A paint manifold needs a cartridge housing for the valve that sends old paint to waste, 250 a year. Its cavity, by depth from the manifold's face, has an M30 × 1 thread to 8.4, a 26 mm bore from 10 to 27.5 and a 12 mm bore to a floor at 42, where live paint at up to 10 bar enters by a 4 mm hole inside a 5 × 1.5 face seal. Control air of 5 bar enters the side at 19, and waste leaves it at 37. The moving needle has a 20 mm piston, from 17 to 22 when shut, and a 6 mm stem, narrowed to 4.4 mm from 33.5 on so that paint can pass, whose 118 degree cone shuts in a seat that begins at 39; it opens 2 mm outward. An M24 × 1 cap closes the rear within 7.1 mm, carries the spring, up to 96 N, and stops the needle, so that with 143 N of air and 28 N of paint its thread bears up to 171 N. Air, paint and waste must stay apart, and nothing may stand proud of the face but the needle's 3 mm tail, which comes 2 mm out when the valve opens.

The housing is a stepped acetal turning, which insulates beside live paint and stands solvent. The nose is turned first, and the bores follow from the rear.

It screws in until the nose meets the floor at 42 and squeezes the face seal. The larger step stops 0.5 mm short of its own, so only the nose seats. One O-ring on the 25.9 mm land keeps air from the outside, and one on the 11.9 mm nose parts air from waste.

Between them the body is narrowed to 24.5 mm. Control air runs round it and enters through 2 mm cross holes in front of the piston. This leaves 2.25 mm of wall round the 20 mm cylinder. Under the larger O-ring the wall is 1.8 mm, and at the end of the cap's 23 mm bore, from 6.5 to 7.1, it is 1.45 mm.

The 6 mm stem bore is reamed and ends in the drill's own 118 degree cone, which is the valve seat; a 3.5 mm hole leads paint to it. Waste leaves through a 3.5 mm cross hole into a groove 5 mm wide, so the body's angle does not matter. A slot across the rear takes a flat key, notched in the middle to clear the 24 mm cap.

The model, in build123d:

```python
"""Dump body."""

import functools
import math
from typing import NamedTuple
from build123d import *

class Groove(NamedTuple):
    root: float
    start: float
    width: float


class Bore(NamedTuple):
    """A hole from 'at' along 'along'. tap: (d, pitch, depth); lead: what the drill clears before 'at' on a slanted face;
    mouth: the diameter at which the lead-in for an O-ring begins."""
    at: tuple
    along: tuple
    d: float
    depth: float
    point: int = 118
    tap: tuple = None
    ream: bool = False
    chamfer: float = 0
    lead: float = 0
    mouth: float = 0


class Hose(NamedTuple):
    """A fluid line of the manifold. Only the dump line's y, from the manifold's middle, counts here: it places the waste outlet."""
    x: float
    y: float
    tube: float
    bore: float
    fitting: float
    port: float
    inlet: tuple


def tan(a): return math.tan(math.radians(a))


UP = (0, 0, 1)
FLAT = 180
GROOVE_DEPTH = 1.2
GROOVE_W = 2
LEAD_IN = 20


def seal_groove(bore, start, depth=GROOVE_DEPTH):
    return Groove(bore - 2 * depth, start, GROOVE_W)


def tapped(at, along, d, pitch, depth, point=118):
    return Bore(at, along, d - pitch, depth + 1.5 * pitch + 0.1, point, (d, pitch, depth))


def axial(z, way, d, to, point=118, **more):
    return Bore((0, 0, z), (0, 0, way), d, abs(to - z), point, **more)


def seal_bore(z, way, d, to, mouth=None):
    return axial(z, way, d, to, FLAT, ream=True, mouth=mouth or d + 0.9)


def lead_in_length(d, mouth):
    return (mouth - d) / 2 / tan(LEAD_IN)


def facing(at, along):
    return Location(Plane(at, z_dir=along))


G_EIGHTH = (8.8, (9.728, 0.907, 8.5))  # ISO 228 G1/8: drill, thread
PILOT_PORT = (4.2, (5, 0.8, 7))  # M5: drill, thread
LINES = {
    "paint": Hose(7, 0, 10, 4, 16, 4, G_EIGHTH),
    "dump": Hose(-20, -9, 8, 6, 14, 6, G_EIGHTH),
    "atomizing": Hose(13, 18, 10, 7, 16, 6.5, G_EIGHTH),
    "fan": Hose(13, -18, 10, 7, 16, 6.5, G_EIGHTH),
    "trigger": Hose(-4, 17, 6, 4, 12, 4, PILOT_PORT),
    "dump pilot": Hose(-20, 9, 6, 4, 12, 4, PILOT_PORT),
    "regulator pilot": Hose(24, 0, 4, 2.7, 9, 2.5, PILOT_PORT),
}
MANIFOLD_W = 56
SLOT_W, SLOT_DEPTH = 1.5, 1.5
DUMP_THREAD = 30
DUMP_WIDE = 26
DUMP_NARROW = 12
DUMP_STEP = 27.5
DUMP_END = 42
DUMP_PISTON = 20
DUMP_STEM = 6
DUMP_CAP_THREAD = 24
DUMP_CAP_T = 3
DUMP_FLOOR = 24.5
DUMP_SEAT_AT = 39
DUMP_MOUTH = 10
DUMP_OUT_AT = MANIFOLD_W / 2 - LINES["dump"].y - 1
dump_body_outside = [(DUMP_THREAD - 1.4, 0), (DUMP_THREAD, 0.7), (DUMP_THREAD, 5.8), (DUMP_THREAD - 1.4, 6.5), (DUMP_WIDE - 0.1, 6.5), (DUMP_WIDE - 0.1, 15.5),
                     (DUMP_WIDE - 1.5, 16.5), (DUMP_WIDE - 1.5, DUMP_STEP - 0.5), (DUMP_NARROW - 0.1, DUMP_STEP - 0.5), (DUMP_NARROW - 0.1, DUMP_END - 0.5), (DUMP_NARROW - 1.1, DUMP_END)]
dump_body_grooves = [seal_groove(DUMP_WIDE, DUMP_MOUTH + 2), seal_groove(DUMP_NARROW, DUMP_STEP + 2), Groove(9, DUMP_OUT_AT - 2.5, 5)]
dump_cap_seat = tapped((0, 0, 0), UP, DUMP_CAP_THREAD, 1, DUMP_CAP_T + 2.5, FLAT)
dump_body_bores = [dump_cap_seat, seal_bore(dump_cap_seat.depth, 1, DUMP_PISTON, DUMP_FLOOR, DUMP_PISTON + 0.6),
                   axial(DUMP_FLOOR, 1, DUMP_STEM, DUMP_SEAT_AT, ream=True, mouth=DUMP_STEM + 0.9), axial(DUMP_END, -1, 3.5, DUMP_SEAT_AT - 1)]
dump_body_holes = [Bore((0, DUMP_WIDE / 2, DUMP_FLOOR - 1.2), (0, -1, 0), 2, DUMP_WIDE + 1), Bore((0, 5, DUMP_OUT_AT), (0, -1, 0), 3.5, 11)]


def half_section(outside, inside=()):
    """Half a turned section from (diameter, z) corners with rising z; a third number is the radius of the arc that leads there."""
    inside = inside or [(0, outside[0][1]), (0, outside[-1][1])]
    corners = [*outside, *inside[::-1]]
    with BuildSketch(Plane.XZ) as section:
        with BuildLine():
            for a, b in zip(corners, corners[1:] + corners[:1]):
                ends = (a[0] / 2, a[1]), (b[0] / 2, b[1])
                RadiusArc(*ends, b[2]) if len(b) > 2 else Line(*ends)
        make_face()
    return section.sketch


def cut_grooves(grooves):
    for g in grooves:
        ends = (g.start, g.start + g.width)
        revolve(half_section([(g.root + 8, z) for z in ends], [(g.root, z) for z in ends]), Axis.Z, mode=Mode.SUBTRACT)


@functools.cache
def hole_shape(d, depth, point, tap, chamfer, lead, mouth):
    wide = max(d, tap[0] if tap else 0)
    corners = [(wide + 2 * chamfer, -lead)] * bool(lead) + [(wide + 2 * chamfer, 0)] + [(wide, chamfer)] * bool(chamfer)
    if mouth:
        corners = [(mouth, 0), (d, lead_in_length(d, mouth))]
    corners += [(wide, tap[2]), (d, tap[2])] if tap else []
    tip = depth + (d / 2 / tan(point / 2) if point < FLAT else 0)
    with BuildPart() as hole:
        revolve(half_section(corners + [(d, depth)], [(0, -lead), (0, tip)]), Axis.Z)
    return hole.part


def drill(bores):
    for b in bores:
        add(hole_shape(b.d, b.depth, b.point, b.tap, b.chamfer, b.lead, b.mouth).moved(facing(b.at, b.along)), mode=Mode.SUBTRACT, clean=False)


def driver_slot(z, length=30, depth=SLOT_DEPTH):
    with Locations((0, 0, z)):
        Box(length, SLOT_W, 2 * depth, mode=Mode.SUBTRACT)


with BuildPart() as body:
    revolve(half_section(dump_body_outside), Axis.Z)
    cut_grooves(dump_body_grooves)
    drill(dump_body_bores + dump_body_holes)
    driver_slot(0, DUMP_THREAD + 2)

result = body.part
```
